Under the plastic tray that carries a monitor's main circuit board we need an earthed screen that still lets cooling air rise. Take the tray's middle line as x 0 and y rearward from the monitor's front. The tray's underside is flat between two keels 228 mm apart, except for the shoes by which it rests on runners at x ±110; these reach in to x ±107.5. It offers screw bosses for 2.9 mm tapping screws at x ±92, y 112 and 312. An earth lead ends in an M4 ring terminal at x -88, y 131, where the tray is open for a nut. The tray has 48 air holes, 16 mm across. Of these, 39 stand at x ±11, ±55 and ±77 in rows at y 120, 142, 186, 208, 252, 274 and 318, with none at (±11, 186) or (-77, 186). Two more stand at (±77, 340), and seven at x ±99, y 186, 208, 252 and 274, with none at (-99, 186). The plate carries only itself, indoors, out of the user's reach. The yearly number is 150,000.

A flat sheet is enough, because the tray holds it at four points and nothing presses on it. Galvanised steel, 0.6 mm thick, needs no plating afterwards and gives the earth terminal clean metal to bear on.

I make it 198 by 230 mm with 5 mm corners, which reaches past all four screws and stays 8.5 mm inside the tray's shoes on either side. It weighs about 0.18 kg.

The plate has 39 round holes of 16 mm, each in line with its tray hole, together about 78 cm² or 17 % of the plate. Webs of at least 6 mm between the holes and 4 mm at the rear edge keep it stiff enough to handle. The holes are wider than I would allow on an outside face.

The holes follow the tray because the plate lies flat against it, so air passes only where an opening meets a tray hole. An even pattern of 52 slots, 5 by 40 mm, would open about 100 cm² of the plate, but only about 20 cm² of the 78 cm² in the 39 tray holes that lie wholly above it, and would shut the row at y 318. No opening is longer than 16 mm, against 40 mm for such slots, so the screen is no worse. Of the other nine tray holes, seven stay half open beside the plate and two lie clear of it.

The screws get 3.6 mm holes and the earth screw its own 4.5 mm hole, so loosening the plate's screws never opens the earth bond. Outline and holes are cut in one stroke of a compound die, which keeps the sheet flat.

The model, in CadQuery:

```python
"""Bottom plate. The origin is the middle of its underside, at x 0, y 215 in the brief; z points up to the tray."""

import cadquery as cq

PLATE, PLATE_Y, PLATE_T = (198, 230), 215, 0.6
PLATE_SCREWS = [(x, y) for x in (-92, 92) for y in (112, 312)]
PLATE_BOND = (-88, 131)
SHEET_HOLE = 3.6
BOND_HOLE = 4.5
# Air holes, each in line with one of the tray's
NO_VENT = [(-11, 186), (11, 186), (-77, 186)]  # the tray is shut here
PLATE_VENT = 16
PLATE_VENTS = [(x, y) for x in (-77, -55, -11, 11, 55, 77) for y in (120, 142, 186, 208, 252, 274, 318) if (x, y) not in NO_VENT]

plate = (
    cq.Workplane("XY")
    .rect(*PLATE)
    .extrude(PLATE_T)
    .edges("|Z")
    .fillet(5)
)

vents = (
    cq.Workplane("XY")
    .pushPoints([(x, y - PLATE_Y) for x, y in PLATE_VENTS])
    .circle(PLATE_VENT / 2)
    .extrude(PLATE_T)
)
screw_holes = (
    cq.Workplane("XY")
    .pushPoints([(x, y - PLATE_Y) for x, y in PLATE_SCREWS])
    .circle(SHEET_HOLE / 2)
    .extrude(PLATE_T)
)
bond_hole = (
    cq.Workplane("XY")
    .center(PLATE_BOND[0], PLATE_BOND[1] - PLATE_Y)
    .circle(BOND_HOLE / 2)
    .extrude(PLATE_T)
)

result = plate.cut(vents).cut(screw_holes).cut(bond_hole)
```
